The driver's camera on a robot arm needs a roof against rain, low sun and knocks. Work from the camera's centre, with x along its view and z up.

The housing is 44 mm wide, reaches from z = -27 to 24 and has upper edges rounded to a 20 mm radius. Its lens ring ends at x = 62, and its lead leaves at the back at x = -68. Two bracket arms hold it, one on each side, with outer faces 56 mm apart and tops at z = -8 or below. Through each arm go two M4 screws into the camera, at x = 8 and 20, z = -19; your part may share them.

The camera also watches the gripper, ahead and below, so keep the view downward and to the sides open near the lens. Nothing limits the room above. One goes on each robot, 40 a year.

An arch that fits straight over the bracket arms needs no bracket of its own. The inside radius is 28 mm, half the 56 mm across the arms, and straight skirts run down to z = -26. Four 4.5 mm holes let the camera's own M4 screws hold it.

It is 166 mm long, centred on the camera. That puts 21 mm of roof ahead of the lens ring and 15 mm behind the point where the lead leaves. At the front, the lower corners of both skirts are cut away on a slope, 30 mm long and 22 mm high, so that they stay out of the view down to the gripper.

The material is 1.5 mm sheet of 5052-H32, which rolls easily and stands weather. The blank is laser-cut with its holes, then rolled to the half round. No press tool is needed.

The part in CadQuery (millimetres):

```python
"""Camera hood."""

import cadquery as cq

CLEAR = {2: 2.4, 2.5: 2.9, 3: 3.4, 4: 4.5, 5: 5.5, 6: 6.6, 8: 9.0}
HOOD_R = 28
HOOD_T = 1.5
HOOD_HALF = 83
HOOD_SKIRT = 26
CAMERA_SCREWS = [(8, -19), (20, -19)]
HOOD_PEAK = (30, 22)

outer = HOOD_R + HOOD_T

hood = (
    cq.Workplane("YZ")
    .workplane(offset=-HOOD_HALF)
    .moveTo(-outer, -HOOD_SKIRT)
    .lineTo(-outer, 0)
    .threePointArc((0, outer), (outer, 0))
    .lineTo(outer, -HOOD_SKIRT)
    .lineTo(HOOD_R, -HOOD_SKIRT)
    .lineTo(HOOD_R, 0)
    .threePointArc((0, HOOD_R), (-HOOD_R, 0))
    .lineTo(-HOOD_R, -HOOD_SKIRT)
    .close()
    .extrude(2 * HOOD_HALF)
)

peak = (
    cq.Workplane("XZ")
    .polyline([
        (HOOD_HALF, HOOD_PEAK[1] - HOOD_SKIRT),
        (HOOD_HALF, -HOOD_SKIRT),
        (HOOD_HALF - HOOD_PEAK[0], -HOOD_SKIRT),
    ])
    .close()
    .extrude(2 * HOOD_R, both=True)
)
screws = (
    cq.Workplane("XZ")
    .pushPoints(CAMERA_SCREWS)
    .circle(CLEAR[4] / 2)
    .extrude(2 * HOOD_R, both=True)
)

result = hood.cut(peak).cut(screws)
```
